- Takes drive from a toy's main gear to its upper crank, and passes some on to a speed governor.
- Along the crank's axis, x in mm:
- Shaft collar: 2 mm across, held within 0.025 mm each way, x −0.2 to 1.8, with a flat 0.77 mm from the axis. Beyond it the shaft is 1.5 mm.
- Main gear: nylon, 33 teeth, module 0.4, 20 degrees, shifted −0.4, x −0.1 to 2.0, centres 8.8 mm apart. Ratio 3:1.
- Governor pinion: nylon, 10 teeth, module 0.3, shifted +0.4, x 2.0 to 4.3, centres 6 mm apart. Ratio 3:1 up.
- Another wheel passes at x 4.3; a fixed plate stands at x −0.6.
- A second crank runs in step, so a tooth must be centred opposite the flat.
- Up to 3 N mm at 135 rpm, greased.
- 100,000 a year.

Both ratios and centres are given, so the gear has 11 teeth of module 0.4 and 30 of module 0.3. I mould both in one piece of acetal, which runs well on nylon and keeps the two sets of teeth in line.

An 11-tooth pinion would be undercut at 20 degrees, so it is shifted out by 0.4 module. That also raises its root to 3.6 mm across and leaves 0.8 mm of plastic over the collar. The 30-tooth wheel is shifted in to suit its mate.

The wheel lies at x 2.6 to 3.7, which is 0.6 mm clear of the main gear and of the next wheel. The bore is 1.97 mm with a flat, as drawn a light press that stretches the hub by 1.5%. It narrows to 1.52 mm at x 1.8, so the gear seats on the collar's end.

The moulded bore may stray by 0.035 mm each way and the collar by 0.025 mm, so the fit runs from 0.03 mm loose to 0.09 mm tight. The tightest stretches the hub by nearly 5%, about half of acetal's strain at yield. The flat still drives a loose gear, but it can slide 0.6 mm and rub on the next wheel, so a gear that goes on without force must be put aside at assembly.

The model, in build123d:

```python
"""Crank gear. The upper crank's pinion, with the wheel that drives the escapement.
The crank's axis, x in the brief, is z here, from the same zero."""

import math
from build123d import *

def step(start, length, way):
    """The point at that distance and bearing from start."""
    return start[0] + length * math.cos(math.radians(way)), start[1] + length * math.sin(math.radians(way))


def rise(length, angle):
    return length * math.tan(math.radians(angle))


DRIVE_MODULE, GOVERNOR_MODULE, PRESSURE = 0.4, 0.3, 20
SHIFT, DEDENDUM, BACKLASH = 0.4, 1.4, 0.33  # in modules
CRANK_TEETH = 11
WHEEL_TEETH = 30
WALL = 1.2
FLOAT = 0.15
LEAD_IN = 0.3
GRIP = 0.03
CASE_X = 7.1
INSIDE_X = CASE_X - WALL
CRANK_D = 1.5
KEY_D, KEY_FLAT, KEY_X = 2, 0.77, (-0.2, 1.8)  # the flatted collar that carries a crank's gear
TRAIN_X1 = INSIDE_X - FLOAT
CRANK_WHEEL_X = (2.6, 3.7)


def rod(d, z0, z1, at=(0, 0), draft=0, tip=0):
    """A round bar of size d at z0 that narrows toward z1, with a chamfer there."""
    r, way = d / 2 - rise(abs(z1 - z0), draft), math.copysign(1, z1 - z0)
    end = [(r, z1 - way * tip), (r - tip, z1)] if tip else [(r, z1)]
    with BuildPart() as bar:
        with BuildSketch(Plane.XZ):
            with BuildLine():
                Polyline((0, z0), (d / 2, z0), *end, (0, z1), close=True)
            make_face()
        revolve()
    return Pos(*at) * bar.part


def bore(d, mouth, end, at=(0, 0), lead=LEAD_IN):
    """The room of a hole with a lead-in at its mouth."""
    way = math.copysign(1, end - mouth)
    with BuildPart() as room:
        with BuildSketch(Plane.XZ):
            with BuildLine():
                Polyline((0, mouth), (d / 2 + lead, mouth), (d / 2, mouth + way * lead), (d / 2, end), (0, end), close=True)
            make_face()
        revolve()
    return Pos(*at) * room.part


def teeth(module, count, z0, z1, turn=0):
    """An involute wheel or pinion between z0 and z1, with a tooth at the angle turn. The backlash comes off the wheel."""
    shift, thinner = (SHIFT, 0) if count < 17 else (-SHIFT, BACKLASH)
    pitch = module * count / 2
    base = pitch * math.cos(math.radians(PRESSURE))
    tip, root = pitch + module * (1 + shift), pitch - module * (DEDENDUM - shift)
    thick = module * (math.pi / 2 + 2 * rise(shift, PRESSURE) - thinner)
    involute = lambda r: math.tan(a := math.acos(min(base / r, 1))) - a
    flank = lambda r, k, side: step((0, 0), r, turn + 360 * k / count + side * math.degrees(thick / 2 / pitch + involute(pitch) - involute(r)))
    radii = [base, (base + tip) / 2, tip]
    with BuildPart() as wheel:
        with BuildSketch(Plane.XY.offset(z0)):
            with BuildLine():
                for k in range(count):
                    ThreePointArc([flank(r, k, -1) for r in radii])
                    Line(flank(tip, k, -1), flank(tip, k, 1))
                    ThreePointArc([flank(r, k, 1) for r in radii[::-1]])
                    Polyline(flank(base, k, 1), flank(root, k, 1), flank(root, k + 1, -1), flank(base, k + 1, -1))
            make_face()
        extrude(amount=z1 - z0)
    return wheel.part


def flatted(d, flat, z0, z1):
    """A round bar, or the room of a hole, with a flat at that distance on its -x side."""
    with BuildPart() as bar:
        add(rod(d, z0, z1))
        split(bisect_by=Plane.YZ.offset(-flat))
    return bar.part


body = teeth(GOVERNOR_MODULE, WHEEL_TEETH, *CRANK_WHEEL_X)

with BuildPart() as gear:
    add(body)
    add(teeth(DRIVE_MODULE, CRANK_TEETH, KEY_X[0], CRANK_WHEEL_X[0]))
    add(flatted(KEY_D - GRIP, KEY_FLAT, *KEY_X), mode=Mode.SUBTRACT)
    add(bore(KEY_D - GRIP, KEY_X[0], KEY_X[0] + LEAD_IN, lead=0.15), mode=Mode.SUBTRACT)
    add(rod(CRANK_D + 0.02, KEY_X[1], TRAIN_X1), mode=Mode.SUBTRACT)

result = gear.part
```
